- Job: carry a rotor motor on a folding drone and turn 120.8° on a vertical hinge. A separate cover closes it from below at z 0.
- Datum: the hinge axis at that joint; u outward along the beam, v rearward, z up.
- Motor: shaft at (73.4, 5.5), seat at z 5.7, spigot 6.4 x 0.9 mm, three M1.6 threads on a 10.5 mm circle. Its 17 mm bell turns from 2.2 mm above the seat.
- Hinge, fed in from above: a fixed 5.1 mm journal, then a sliding 5 mm cam with two ears along u (7.2 across, 1.6 wide), then a 4.9 mm spring on a 2.5 mm pin. The spring presses with 43 N when the arm is open, and with 43 N + 0.36 mm x 29 N/mm = 53 N midway through the fold, where the cam's lobes push it back. The pin's 6.4 mm shim bears at z -3.
- The body's faces lie at z 7.1 and -3.3.
- Three 0.8 mm leads pass from the motor round the hinge.
- Loads: 1.6 N of thrust upward, 16 mN m about the shaft.
- Outdoor use, 0 to 40 °C; 50,000 a year.

Thrust bends the arm most at the hinge: 1.6 N x 73.6 mm = 118 mN m. The beam is therefore a channel, open below, whose wall grows from 1.0 mm at the motor to 1.5 mm at the root. PC-ABS, injection moulded, gives this shape with its bores and bosses in one shot.

The hinge bore and its two keyways open upward, so a plain core forms them. The tube round them runs on through the joint to z -3. The spring's force, 53 N at most, then passes from a 1.2 mm end wall straight to the shim, and none of it loads the cover or its screws.

The motor stands on a 1.2 mm floor, centred by a 6.5 mm hole, in a well that clears the bell by 0.25 mm. A 1 mm spine joins the two cover bosses and keeps the leads in their lane. They leave through a window in the knuckle's skirt.

The model, in CadQuery:

```python
"""Rear left arm."""

import math
import cadquery as cq

WALL = 1.0
DRAFT = 0.6
SHUT_OFF = 3  # the ends of a notch lean so far, as the tool's halves shut on each other beside it
PLAY = 0.1  # a side, between moulded pieces that slide
RUN = 0.15  # across, a moulded bore on a pin or a bought part
LEAD_IN = 0.3
CLEAR = 1.8
MOTOR_X, MOTOR_Y = 88.5, 65.5
HINGE_X, REAR_HINGE_Y = 28, -23.5
REAR_SWEEP = -30.5
ARM_TOP, ARM_BOTTOM = 6.8, 3.0
KNUCKLE_R, KNUCKLE_EDGE, ARM_DRAFT = 6, 1.3, 1.5
ROOT_WALL = 1.5  # the beam's wall thins from this at the hinge to WALL at the motor
BEAM_OFFSET, BEAM_HALF, BEAM_CROWN, BEAM_EDGE = 2.2, 4.25, 30, 1.6  # the beam lies to the side that faces out when folded
BEAM_FLAT, BEAM_TOP, BEAM_BEVEL, REAR_ROOT_HALF = 2.0, (6.5, 5.3), 2.2, 4.65
POD_R, POD_RIM, POD_SEAT, POD_FLOOR, POD_WELL = 9.8, 8.2, 5.7, 1.2, 8.75
POD_BLEND = 3  # where the beam runs into the pod
WIRE_WINDOW, WINDOW_HIGH = (130, 265), 4.8  # where the leads leave the knuckle
COVER_SCREW = (1.4, 5)
COVER_PILOT = 1.15
COVER_BOSS = 2.9
COVER_SPIGOT = 0.5
COVER_INSET = 15
CAM_D, CAM_HIGH, CAM_EARS, EAR_CORNER = 5, 1.6, (7.2, 1.6), 0.3  # the cam that slides in the arm; span and width of its two ears
CAM_JOURNAL = 1.1
LOBE_HIGH, LOBE_RAMP, CAM_PRELOAD = 0.6, 30, 12  # ramps of 31 degrees; open, the cams stand CAM_PRELOAD degrees up them
PIN_D = 2.5
TUBE_R = 3.55
KNUCKLE_END = 1.2
ARM_HIGH = ARM_TOP + ARM_BOTTOM
CAM_LIFT = LOBE_HIGH * CAM_PRELOAD / LOBE_RAMP
CAM_BACK = CAM_JOURNAL + LOBE_HIGH + CAM_LIFT + CAM_HIGH  # from the cheek to the back of the sliding cam
MOTOR_PCD = 10.5
MOTOR_SPIGOT = (6.4, 0.9)  # centres the motor in its pod


def tan(degrees):
    return math.tan(math.radians(degrees))


def polar(radius, degrees):
    return cq.Vector(radius * math.cos(math.radians(degrees)), radius * math.sin(math.radians(degrees)))


# The hinge is the origin, and the beam runs along x.
ahead, aside = MOTOR_X - HINGE_X, MOTOR_Y + REAR_HINGE_Y
MOTOR = polar(math.hypot(ahead, aside), math.degrees(math.atan2(aside, ahead)) + REAR_SWEEP)
LEAD_ANGLE = 180 + math.degrees(math.asin((MOTOR.y - BEAM_OFFSET) / POD_R))  # from the motor's axis toward the mouth of the beam
SCREWS = [cq.Vector(u, BEAM_OFFSET) for u in (COVER_INSET, MOTOR.x - COVER_INSET)]


def row_at(rows, station):
    """The sizes at a station, on a smooth curve through the rows that never overshoots them."""
    steps = [b[0] - a[0] for a, b in zip(rows, rows[1:])]
    rates = [[(v - u) / h for u, v in zip(a, b)] for a, b, h in zip(rows, rows[1:], steps)]
    slopes = [rates[0], *([2 * p * q / (p + q) if p * q > 0 else 0 for p, q in zip(a, b)] for a, b in zip(rates, rates[1:])), rates[-1]]
    k = max(i for i in range(len(steps)) if i == 0 or rows[i][0] <= station)
    t, h = (station - rows[k][0]) / steps[k], steps[k]
    return [(1 + 2 * t) * (1 - t) ** 2 * a + t * (1 - t) ** 2 * h * p + t * t * (3 - 2 * t) * b + t * t * (t - 1) * h * q for a, b, p, q in zip(rows[k], rows[k + 1], slopes[k], slopes[k + 1])]


def rows_between(rows, count):
    return [row_at(rows, rows[0][0] + (rows[-1][0] - rows[0][0]) * k / (count - 1)) for k in range(count)]


def crowned(wide, edge, crease, drop, top, crown, corner, inset, low):
    """A section in XY: flanks from y = -low, a round edge, a bevelled band, a crease and a crown; all moved in by inset."""
    sag = crown - math.sqrt(crown**2 - crease**2)
    seam, knee, ridge = cq.Vector(wide, 0), cq.Vector(edge, top - sag - drop), cq.Vector(crease, top - sag)
    flank, band = (cq.Vector((b - a).y, -(b - a).x).normalized() for a, b in ((seam, knee), (knee, ridge)))
    roof = cq.Vector(crease, crown - sag).normalized()
    knee = knee - (flank + band) * (inset / (1 + flank.dot(band)))
    ridge = ridge - (band + roof) * (inset / (1 + band.dot(roof)))
    foot = cq.Vector(knee.x + (knee.y + low) * flank.y / flank.x, -low)
    run = max(corner - inset, 0.4) * math.tan(flank.getAngle(band) / 2)
    start, end = (knee + (p - knee).normalized() * run for p in (foot, ridge))
    right = [(foot, start), (start, knee, end), (end, ridge)]
    left = [[cq.Vector(-p.x, p.y) for p in reversed(points)] for points in reversed(right)]
    arch = (ridge, cq.Vector(0, 2 * (top - inset) - ridge.y), left[0][0])
    return cq.Wire.assembleEdges([cq.Edge.makeBezier(list(points)) for points in (*right, arch, *left, (left[-1][-1], foot))])


def peg(d, start, end, at=cq.Vector(), angle=DRAFT):
    """A round boss or bore along z that has the diameter d at its narrow end."""
    high = abs(end - start)
    way = cq.Vector(0, 0, 1 if end > start else -1)
    return cq.Workplane(obj=cq.Solid.makeCone(d / 2 + high * tan(angle), d / 2, high, at + cq.Vector(0, 0, start), way))


def holes(d, start, end, points):
    """Straight round holes along z."""
    return cq.Workplane(origin=(0, 0, start)).pushPoints(points).circle(d / 2).extrude(end - start)


def rounded(width, length, corner, angle=0):
    return cq.Sketch().rect(width, length, angle).vertices().fillet(corner)


def pod_blend(inset):
    """In plan, from the motor's axis: the round corners with which the beam runs into the pod. They die away just under both skins."""
    return (
        cq.Sketch()
        .circle(POD_R - PLAY - inset)
        .push([(-POD_R / 2 - 3, BEAM_OFFSET - MOTOR.y)])
        .rect(POD_R + 6 - 2 * inset, 2 * (BEAM_HALF - PLAY - inset))
        .reset()
        .clean()
        .vertices(cq.selectors.BoxSelector((-POD_R - 1, -2 * POD_R, -1), (0, 2 * POD_R, 1)))
        .fillet(POD_BLEND + inset)
    )


def arm_skin(inset):
    """The arm: knuckle, beam and motor pod."""
    outer, length, past = BEAM_OFFSET + REAR_ROOT_HALF, MOTOR.x, 1 + inset
    sides = [(0, -5, 5), (4, -4.1, outer), (11, BEAM_OFFSET - REAR_ROOT_HALF, outer), (length, BEAM_OFFSET - BEAM_HALF, BEAM_OFFSET + BEAM_HALF)]
    tops = [(1.3, 1.1, BEAM_TOP[0]), (1.5, 1.3, BEAM_TOP[0]), (BEAM_HALF - BEAM_FLAT, BEAM_BEVEL, BEAM_TOP[0] - 0.1), (BEAM_HALF - BEAM_FLAT, BEAM_BEVEL - 0.2, BEAM_TOP[1])]
    sections = []
    for u, v0, v1, band, drop, top in rows_between([(*a, *b) for a, b in zip(sides, tops)], 24):
        half, at = (v1 - v0) / 2, cq.Plane.named("YZ", (u, (v0 + v1) / 2, 0))
        deep = inset * (1 + (ROOT_WALL / WALL - 1) * (1 - u / length))
        section = crowned(half, half - (top - drop) * tan(ARM_DRAFT), half - band, drop, top, BEAM_CROWN, BEAM_EDGE, deep, past + 0.5)
        sections.append(section.moved(cq.Location(at)))
    skin = cq.Workplane(obj=cq.Solid.makeLoft(sections))

    pod_top = POD_SEAT - POD_FLOOR * inset / WALL if inset else POD_RIM
    for at, radius, top, edge in ((cq.Vector(), KNUCKLE_R, ARM_TOP - inset, KNUCKLE_EDGE), (MOTOR, POD_R, pod_top, 0.3)):
        barrel = peg(2 * (radius - inset - top * tan(1)), -past, top, at, 1)
        skin = skin.union(barrel.edges(">Z").fillet(max(edge - inset, 0.3)))

    if not inset:
        high = BEAM_TOP[1] - BEAM_BEVEL / 2
        web = (
            cq.Workplane(origin=MOTOR)
            .placeSketch(pod_blend(0), pod_blend(high * tan(2 * ARM_DRAFT)).moved(cq.Location((0, 0, high))))
            .loft(ruled=True)
        )
        skin = skin.union(web.faces(">Z").edges().fillet(BEAM_EDGE))
    return skin


def cam_bore(grow):
    """The bore of the knuckle with its two keyways, open toward the frame's cheek."""
    deep = CAM_BACK + LOBE_HIGH
    keyways = (
        cq.Workplane(origin=(0, 0, ARM_TOP - deep))
        .placeSketch(rounded(*(size + 2 * grow for size in CAM_EARS), EAR_CORNER + grow))
        .extrude(deep + 1)
    )
    bore = peg(CAM_D + 2 * grow - 0.1, ARM_TOP + 1, -ARM_BOTTOM + KNUCKLE_END + PLAY - grow)
    lead_in = peg(CAM_D + 2 * grow - 2 * PLAY, ARM_TOP, ARM_TOP - LEAD_IN - PLAY, angle=45)
    return [bore, keyways, lead_in]


def knuckle_tube():
    """The tube round the hinge's bore, with a boss behind each keyway."""
    start = ARM_TOP - WALL / 2
    high = ARM_HIGH - WALL / 2
    grow = WALL + high * tan(DRAFT)
    bosses = (
        cq.Workplane("back", origin=(0, 0, start))
        .placeSketch(rounded(*(size + 2 * grow for size in CAM_EARS), EAR_CORNER + grow))
        .extrude(high, taper=DRAFT)
    )
    return peg(2 * TUBE_R, start, -ARM_BOTTOM).union(bosses)


def wire_window():
    corners = [polar(2 * KNUCKLE_R, turn) for turn in (WIRE_WINDOW[0], sum(WIRE_WINDOW) / 2, WIRE_WINDOW[1])]
    return (
        cq.Workplane(origin=(0, 0, -1))
        .polyline([(0, 0), *((p.x, p.y) for p in corners)])
        .close()
        .offset2D(WINDOW_HIGH * tan(SHUT_OFF), "intersection")
        .extrude(WINDOW_HIGH + 1, taper=SHUT_OFF)
    )


def make_arm():
    u0, u1 = (at.x for at in SCREWS)
    spine = cq.Workplane("back", origin=((u0 + u1) / 2, BEAM_OFFSET, ARM_TOP)).rect(u1 - u0, WALL).extrude(ARM_TOP - 1, taper=DRAFT)
    room = arm_skin(WALL).cut(spine)
    for at in SCREWS:
        room = room.cut(peg(COVER_BOSS, ARM_TOP, -COVER_SPIGOT, at))

    above = cq.Workplane(origin=(40, 0, 0)).box(120, 60, 20, centered=(True, True, False))
    part = arm_skin(0).cut(room).intersect(above).cut(wire_window()).union(knuckle_tube())
    for at in SCREWS:
        part = part.union(peg(COVER_BOSS, 0, -COVER_SPIGOT, at))

    well = peg(2 * POD_WELL, POD_RIM + 1, POD_SEAT, MOTOR)
    lead_slot = (
        cq.Workplane(origin=MOTOR + polar(6.3, LEAD_ANGLE) + cq.Vector(0, 0, POD_SEAT - 2))
        .placeSketch(rounded(3.6, 4, 1, LEAD_ANGLE))
        .extrude(3)
    )
    spigot = holes(MOTOR_SPIGOT[0] + PLAY, POD_SEAT - 2, POD_SEAT + 1, [MOTOR])
    motor_screws = holes(CLEAR, POD_SEAT - 2, POD_SEAT + 1, [MOTOR + polar(MOTOR_PCD / 2, LEAD_ANGLE + turn) for turn in (60, 180, 300)])
    pilots = holes(COVER_PILOT, -1, COVER_SCREW[1] - 0.6, SCREWS)
    pin = holes(PIN_D + RUN, -ARM_BOTTOM - 1, ARM_TOP + 1, [(0, 0)])
    for tool in (well, lead_slot, spigot, motor_screws, pilots, *cam_bore(PLAY), pin):
        part = part.cut(tool)
    return part


result = make_arm()
```
